Each arm of a small quadcopter needs a piece at its tip that is both landing foot and bumper; with four arms, that makes 800 a year. Take the motor's axis as datum, x outwards, z up from the ground, in mm. The arm lies from z = 4 to 7 and ends in two horns, rounded to 1.8 radius about (8.6, ±5.6), with a hollow of 4 radius about (10.8, 0) between them. The motor stands on the arm: its base reaches 6.3 from the axis, and its spinning bell, 9 in radius, starts at z = 10.7. M2 screws rise through the arm into the base at (±3.18, ±3.18). No screw head may touch the ground. The piece must take a 50 N knock from outside or below, and flexible plastics are not available.

The guard slides onto the arm's tip. A pocket with 0.25 mm of play wraps the horns, but a 50 N knock square on both ends goes into the arm by friction: two screws clamp the floor to it with about 200 N each, which at a friction of 0.2 holds 80 N. If creep slackens them, the guard slips 0.2 mm and bears on the screws, 0.05 mm before it meets the horns. Each screw then takes 25 N, or about 6 MPa on the side of its hole in the floor. A knock on one end alone, 7.9 mm off the middle, tries to turn the guard about the far screw, and friction at the near one holds only 40 × 6.4 / 11.1 = 23 N of it. Past that, the near screw's hole moves at most 0.25 × 6.4 / 8.8 = 0.18 mm, short of its 0.2 mm of play, before the guard bears on the near horn. Its ends reach x = 13.1, about 4 mm beyond the bell, and its top stops at z = 8, 2.7 mm below it.

The two outer motor screws hold it through a 2 mm floor. PETG creeps under small heads, so flanged heads of 4.7 mm are used: at 0.08 N m they pull about 200 N and press with 16 MPa. They sit in recesses 2 mm deep, with 0.7 mm left to the ground.

The foot is a bar 15.8 mm wide and 3.6 mm long. With the recesses taken off, about 40 mm² touches the ground, so 50 N gives 1.2 MPa.

Everything ends on one flat face at x = -0.8. The guard prints standing on that face without support, and an outside knock presses its layers together.

CAD program (FreeCAD, mm):

```python
"""Arm guard."""

from math import acos, atan2, cos, hypot, radians, sin, sqrt

import FreeCAD as App
import Part
from FreeCAD import Vector

SIDES = (-1, 1)
PLATE_T = 2
ARM_T = 3
BOTTOM_Z = 2
ARM_Z = BOTTOM_Z + PLATE_T
M2_CLEAR = 2.2
ARM_HORN = (8.6, 5.6, 1.8)
ARM_NOTCH = (10.8, 0, -4)
MOTOR_PCD = 9
SEAT_PLAY = 0.2
GUARD_TOP, GUARD_LOBE_Z, GUARD_PLAY = 8, 2.4, 0.25
GUARD_BACK, GUARD_FOOT_W, GUARD_FOOT_END, GUARD_FOOT_BLEND = -0.8, 15.8, 2.8, 1.8
GUARD_OUTLINE = [(GUARD_BACK + 0.5, 8.7, 0.5), (9.6, 7.9, 3.5), (13, 0, -4.4)]
GUARD_MOUTH_R = 6.6
GUARD_FLOOR_T = 2
FLANGE_D = 4.7


def both_edges(half):
    """The +y half of an outline, given from root to tip, completed across y = 0."""
    return [*((x, -y, r) for x, y, r in half), *(c for c in reversed(half) if c[1])]


def belt(circles, z):
    """The face inside a belt of tangents and arcs that runs round the circles."""
    ahead = [*circles[1:], circles[0]]
    leave = [atan2(b[1] - a[1], b[0] - a[0]) - acos((a[2] - b[2]) / hypot(b[0] - a[0], b[1] - a[1])) for a, b in zip(circles, ahead)]
    on = lambda c, angle: Vector(c[0] + c[2] * cos(angle), c[1] + c[2] * sin(angle), z)
    edges = []
    for k, (here, there) in enumerate(zip(circles, ahead)):
        meet = leave[k - 1]
        wrap = (leave[k] - meet) % radians(360) - radians(360) * (here[2] < 0)
        edges.append(Part.Arc(on(here, meet), on(here, meet + wrap / 2), on(here, leave[k])).toShape())
        edges.append(Part.LineSegment(on(here, leave[k]), on(there, leave[k])).toShape())
    return Part.Face(Part.Wire(edges))


MOTOR_HOLES = [(i * MOTOR_PCD / sqrt(8), j * MOTOR_PCD / sqrt(8)) for j in SIDES for i in SIDES]
OUTER_MOTOR_HOLES = MOTOR_HOLES[1::2]

guard = belt(both_edges(GUARD_OUTLINE), GUARD_LOBE_Z).extrude(Vector(0, 0, GUARD_TOP - GUARD_LOBE_Z))
for level in (GUARD_TOP, GUARD_LOBE_Z):
    outer_edges = [e for e in guard.Edges if abs(e.CenterOfMass.z - level) < 0.001 and e.CenterOfMass.x > GUARD_BACK + 0.01]
    guard = guard.makeFillet(0.4, outer_edges)

blend, under = GUARD_FOOT_END + 2 * GUARD_FOOT_BLEND, GUARD_LOBE_Z
side = -GUARD_FOOT_W / 2
blend_start = Vector(GUARD_FOOT_END, side, under - GUARD_FOOT_BLEND)
blend_end = Vector(GUARD_FOOT_END + GUARD_FOOT_BLEND, side, under)
blend_reach = GUARD_FOOT_BLEND * (1 - sqrt(0.5))
blend_mid = Vector(GUARD_FOOT_END + blend_reach, side, under - blend_reach)
foot_lines = Part.makePolygon([
    blend_end,
    Vector(blend, side, under),
    Vector(blend, side, ARM_Z),
    Vector(GUARD_BACK, side, ARM_Z),
    Vector(GUARD_BACK, side, 0),
    Vector(GUARD_FOOT_END, side, 0),
    blend_start,
])
foot_wire = Part.Wire([Part.Arc(blend_start, blend_mid, blend_end).toShape(), *foot_lines.Edges])
foot = Part.Face(foot_wire).extrude(Vector(0, GUARD_FOOT_W, 0))

bosses = [Part.makeCylinder(FLANGE_D / 2 + 0.5, GUARD_FLOOR_T, Vector(x, y, ARM_Z - GUARD_FLOOR_T)) for x, y in OUTER_MOTOR_HOLES]
guard = guard.fuse(foot).removeSplitter()
guard = guard.fuse(bosses).removeSplitter()

# The arm's horns slide into a pocket under the lip
horn_x, horn_y, horn_r = ARM_HORN
pocket = belt(
    both_edges([(-horn_x, horn_y, horn_r + GUARD_PLAY), (horn_x, horn_y, horn_r + GUARD_PLAY), (*ARM_NOTCH[:2], ARM_NOTCH[2] + GUARD_PLAY)]),
    ARM_Z,
).extrude(Vector(0, 0, ARM_T + GUARD_PLAY))
guard = guard.cut(pocket)

mouth_lines = Part.makePolygon([
    Vector(0, GUARD_MOUTH_R, ARM_Z),
    Vector(-GUARD_MOUTH_R, GUARD_MOUTH_R, ARM_Z),
    Vector(-GUARD_MOUTH_R, -GUARD_MOUTH_R, ARM_Z),
    Vector(0, -GUARD_MOUTH_R, ARM_Z),
])
mouth_arc = Part.Arc(Vector(0, -GUARD_MOUTH_R, ARM_Z), Vector(GUARD_MOUTH_R, 0, ARM_Z), Vector(0, GUARD_MOUTH_R, ARM_Z)).toShape()
mouth = Part.Face(Part.Wire([mouth_arc, *mouth_lines.Edges])).extrude(Vector(0, 0, GUARD_TOP))
guard = guard.cut(mouth)

for x, y in OUTER_MOTOR_HOLES:
    guard = guard.cut(Part.makeCylinder(FLANGE_D / 2 + SEAT_PLAY, ARM_Z - GUARD_FLOOR_T, Vector(x, y, 0)))
    guard = guard.cut(Part.makeCylinder(M2_CLEAR / 2 + 0.1, GUARD_TOP, Vector(x, y, 0)))

result = guard.removeSplitter()
Part.show(result)
```
